Where a 6 mm signal lead leaves the flat side of a motor cover, a bush has to keep water out to IP55 and grip the lead's jacket; 3,000 are needed a year, and oil may splash on it. The cover has a 9 mm hole there. A screwed-on clamp presses the bush against the cover with a tapered pocket, 12.6 mm wide at the cover, 11.2 mm at its floor and 6.5 mm deep, which leaves a 7.4 mm opening round the lead.

Rubber seals only while it is squeezed, so the bush is made too big for its pocket. It is 7.5 mm high against 6.5. Its 581 mm³ must go into about 540 mm³ round the lead, so the rubber is driven onto the jacket, against the cover and a little way into the two openings.

- The bore is 6 mm, the size of the jacket. The bush slides on freely and grips only when the clamp is tightened.
- The outside tapers from 12 to 11.2 mm. It starts easily in the pocket, and it leaves a plain mould without a split line along its side.
- The wide end covers the 9 mm hole with 1.5 mm to spare all round.

NBR stands oil. With no undercuts and a small volume, compression moulding is enough.

The part in CadQuery (millimetres):

```python
"""Signal bush."""

import cadquery as cq

SIGNAL_LEAD = 6
BUSH, BUSH_TIP, BUSH_HEIGHT, BUSH_SQUEEZE = 12, 11.2, 6.5, 1

lead = SIGNAL_LEAD

height = BUSH_HEIGHT + BUSH_SQUEEZE
ring = (
    cq.Workplane("XZ")
    .polyline([(lead / 2, 0), (BUSH / 2, 0), (BUSH_TIP / 2, height), (lead / 2, height)])
    .close()
    .revolve(360, (0, 0, 0), (0, 1, 0))
)

result = ring
```
